This arm presses a 40 mm measuring wheel and its encoder against a 48 mm rope. With x outward from the rope's axis and y along it, the arm swings on a 5 mm shoulder screw, 6 mm long, at (60, 157) mm against a flat post; the encoder, 25 mm across with a 9 mm boss and two M3 threads 18 mm apart in x, mounts at (43.5, 183) on one face, and the wheel turns 1.1 mm off the other. A spring 6 mm across stands on the post's shelf at (76, 150), is 14 mm long when fitted and pushes with 18 N, and a 3 mm pin inside it, with its top at y = 160.8, must stop the arm after 10° away from the rope. Off the rope, the arm may fall inward by 7° at most. It works outdoors, and 60 a year are needed.

The wheel needs a light, steady push. With the spring 16 mm from the pivot and the wheel's axle 26 mm above it, 18 N becomes about 11 N at the rope.

I mill the arm from 6061 plate, 5.8 mm thick, so it turns freely under a 6 mm shoulder with 0.2 mm of play. Pivot and encoder seat are reamed in one set-up, which keeps the encoder's shaft parallel to the pivot.

The encoder's screws come from the wheel's side and are countersunk, because the wheel runs only 1.1 mm away. A tail reaches out to x = 81 with its underside at y = 164. The spring bears there, and the same face meets the pin at the end of the swing. With the pin's top at y = 160.8 that would be only after about 11°, 1° too late, so I ask the post's designer to press the pin in 0.3 mm less deep: with its top at y = 161.1 it stops the arm after 10°. A tail 0.3 mm lower would do the same, but would squeeze the fitted spring to 13.7 mm.

The heel below the pivot comes within 0.6 mm of the shelf. When the wheel leaves the rope, the heel lands on the shelf after about 6°, so no extra stop is needed.

CAD program (FreeCAD, mm):

```python
"""Meter arm."""

import FreeCAD as App
import Part
from FreeCAD import Vector

ROPE_D = 48
METER_D = 40
METER_Z = 183
METER_PIVOT = (60, 157)
METER_ARM_T = 5.8
METER_Y = ROPE_D / 2 + METER_D / 2 - 0.5  # the tread is pressed 0.5
METER_PIVOT_D = 5
METER_SPRING_Y, METER_SHELF, METER_SPRING = 76, 150, (6, 0.8, 14, 19, 7)  # outside, wire, fitted, free, coils
COUNTER_D = 25
COUNTER_BOSS_D = 9
COUNTER_PCD = 18
CLEARANCE = {3: 3.4, 4: 4.5, 5: 5.5, 6: 6.6}
SUNK_HEAD = 2.24  # ISO 10642 head, in diameters


def at_corners(solid, *points):
    """The upright edges of the arm at the given corners."""
    middles = [Vector(*point, METER_ARM_T / 2) for point in points]
    return [e for e in solid.Edges if any(e.CenterOfMass.distanceToPoint(m) < 0.001 for m in middles)]


def hole(point, radius):
    return Part.makeCylinder(radius, METER_ARM_T + 2, Vector(*point, -1))


COUNTER_SCREWS = [(METER_Y - COUNTER_PCD / 2, METER_Z), (METER_Y + COUNTER_PCD / 2, METER_Z)]


def meter_arm_outline():
    (y, z), tail = METER_PIVOT, METER_SHELF + METER_SPRING[2]
    top, edge = METER_Z + 8, METER_Y - COUNTER_D / 2 - 1
    hollows = [(y + 6, tail), (y - 2, tail + 16)]
    points = [(y - 6, METER_SHELF + 0.6), (y + 6, METER_SHELF + 3), hollows[0], (METER_SPRING_Y + 5, tail), (METER_SPRING_Y + 5, tail + 5), hollows[1],
              (y - 2, top), (edge, top), (edge, METER_Z - 8)]
    outline = Part.makePolygon([Vector(*point, 0) for point in points + points[:1]])
    solid = Part.Face(outline).extrude(Vector(0, 0, METER_ARM_T))
    solid = solid.makeFillet(3.4, at_corners(solid, *hollows))
    return solid.makeFillet(4, at_corners(solid, (y - 2, top), (edge, top), (edge, METER_Z - 8)))


arm = meter_arm_outline()
arm = arm.cut(hole(METER_PIVOT, METER_PIVOT_D / 2))
arm = arm.cut(hole((METER_Y, METER_Z), COUNTER_BOSS_D / 2))
sink = SUNK_HEAD * 3 / 2
for at in COUNTER_SCREWS:
    arm = arm.cut(hole(at, CLEARANCE[3] / 2))
    arm = arm.cut(Part.makeCone(sink, 0, sink, Vector(*at, 0)))

result = arm
Part.show(result)
```
